Please design the frame for a wall sensor's opening in a robot's bumper. It should look like the dark surround of a lens, and hide the cut wall.

From the robot's centre at floor level, front toward -y:
- The bumper's face is a cone, radius 172 at z 18, leaning in by 1°. Its wall is 2.5 thick.
- The opening is cut along x, centred at y -107, z 53 on the -x side. Seen along x it is 42 wide and 24 high, with 9.5 corner radii; that is its size at x -132, and its walls widen outward by 0.75°.
- A 1 mm band of the bumper round the opening is sunk by 0.4.
- Behind it, facing outward, the sensor has two eyes of 6.5, 11 apart, at z 53. Keep their view free.

The frame may reach 3 mm below the bumper's face. It meets knocks from furniture. We build 50,000 a year.

The frame fills the opening with 0.15 mm of room all round and leaves a clear window of 37.2 × 19.2 mm, seen along x. With the rim on its front, that is a band 3.25 mm wide, well outside the two eyes, which together span 17.5 mm.

Its front follows the bumper's cone 0.1 mm below the face, so furniture touches the bumper first and the joint shows as a fine step. The rim fills the sunk band: it is 0.4 - 0.1 = 0.3 mm thick. The back lies at 2.6 mm, practically level with the inside of the wall, so the cut edge is hidden through its full depth.

Polycarbonate from a polished mould gives the lens-like gloss. Inner and outer walls follow the opening's direction and taper, so the tool opens along x; only its parting is curved, along the frame's face. The gate is on the back face, at the rear end: the outer wall has no room for its stub, while the back has 3 - 2.6 = 0.4 mm, to which the stub is trimmed. The rim sets the frame's depth, and passes knocks to the bumper instead of to the glue. The taper alone can't do that: even with only 0.05 mm of room, the frame would slide 0.05 / tan 0.75° = 3.8 mm along x before it wedges. The room is 0.15 mm because opening and frame may each be 0.1 mm off in length, together 0.1 mm a side, and a frame that wedges would stop short of the band. The frame is pressed home first and then glued from behind, so that no glue lifts the rim.

The model, in CadQuery:

```python
"""Sensor bezel."""

from math import radians, tan
import cadquery as cq

DRAFT = 0.75
BUMPER_R = 172
BUMPER_Z = 18
BUMPER_LEAN = tan(radians(1))
EYE_Y = -107
EYE_W = 42
EYE_H = 24
EYE_Z = 53
EYE_RIM = 1  # the sunk band round the opening
ROOM = 0.15  # all round, so that the rim lands on the band before the walls wedge


def bumper_r(z, depth=0):
    return BUMPER_R - (z - BUMPER_Z) * BUMPER_LEAN - depth


def bumper_layer(outer, inner):
    """All that lies between the two depths under the bumper's face. Its seam lies at the rear."""
    return (
        cq.Workplane("YZ")
        .polyline([
            (bumper_r(0, inner), 0),
            (bumper_r(0, outer), 0),
            (bumper_r(100, outer), 100),
            (bumper_r(100, inner), 100),
        ])
        .close()
        .revolve(360, (0, 0, 0), (0, 1, 0))
    )


def eye_core(inset=0):
    """The wall sensor's opening, widening toward -x. It has its nominal size at x = -132."""
    start, end = -200, -100
    inset -= (-132 - start) * tan(radians(DRAFT))
    plate = (
        cq.Sketch()
        .rect(EYE_W - 2 * inset, EYE_H - 2 * inset)
        .vertices()
        .fillet(9.5 - inset)
    )
    return (
        cq.Workplane("YZ", origin=(start, EYE_Y, EYE_Z))
        .placeSketch(plate)
        .extrude(end - start, taper=DRAFT)
    )


bezel = eye_core(ROOM).intersect(bumper_layer(0.3, 2.6))
# the front, with a rim that lies on the sunk band and sets the depth
bezel = bezel.union(eye_core(ROOM - EYE_RIM).intersect(bumper_layer(0.1, 0.4)))
bezel = bezel.cut(eye_core(2.4))

result = bezel
```
